A lift-up machine window has a frame of 1.5 mm steel sheet that rolls over at the top with an inner radius of 38.5 mm; a rib at each end stiffens it and takes the push of a gas spring. From the frame's front face and lower edge as datums, the spring's pin sits 105 mm back and 425 mm up in an M5 thread, with 150 N acting 8.7 mm to the side of the rib; a 20 mm rubber buffer stops the closing window 30 mm back and 30 mm up, and on one rib a 6 mm magnet is glued 26 mm back and 44 mm up. The frame's top is 548.5 mm up inside and reaches 98 mm back, a fixed tube starts 100 mm back above 508 mm, the lower edge has a folded lip, and 200 ribs are needed a year.

The rib is a flat plate on edge, welded inside the frame, so its depth stiffens the thin sheet. S235 of 5 mm gives the M5 pin six turns of thread. The spring's offset from the middle of the plate bends it sideways with only 150 × (8.7 + 2.5) = 1.7 N m.

The front edge follows the sheet and its 38.5 mm roll. The lower part is a narrow arm, 28.5 mm deep, whose straight rear edge meets the buffer at 30 mm and leaves room for the magnet. It starts 5 mm up, clear of the folded lip.

Higher up the plate reaches 120 mm back, which leaves 12.5 mm of metal behind the pin's hole. Above the pin it draws in to 88 mm by a height of 488 mm, and so stays 12 mm clear of the fixed tube. Rounded corners ease the changes in depth. The outline is laser-cut, and only the pin's hole is drilled and tapped.

The part in CadQuery (millimetres):

```python
"""Window rib."""

import cadquery as cq

TOP = 1550
SHEET = 1.5
BROW_R = 40
DOOR_LOW = 1000
RIB_T = 5
STRUT_TOP = (105, 1425)


def outline(points, thickness, hole, hole_d):
    """Extrudes a polygon with a hole; a third number rounds that corner."""
    body = (
        cq.Workplane("YZ")
        .polyline([p[:2] for p in points]).close()
        .moveTo(*hole).circle(hole_d / 2)
        .extrude(thickness)
    )
    for y, z, *radius in points:
        if radius:
            corner = cq.selectors.NearestToPointSelector((thickness / 2, y, z))
            body = body.edges("|X").edges(corner).fillet(radius[0])
    return body


def make_window_rib():
    top, pin = TOP - SHEET - DOOR_LOW, STRUT_TOP[1] - DOOR_LOW
    points = [(SHEET, 5), (30, 5, 5), (30, pin - 90, 30), (STRUT_TOP[0] + 15, pin - 18, 10), (STRUT_TOP[0] + 15, pin + 20, 10),
              (88, pin + 55, 20), (88, top), (SHEET, top, BROW_R - SHEET)]
    return outline(points, RIB_T, (STRUT_TOP[0], pin), 5)  # M5


result = make_window_rib()
```
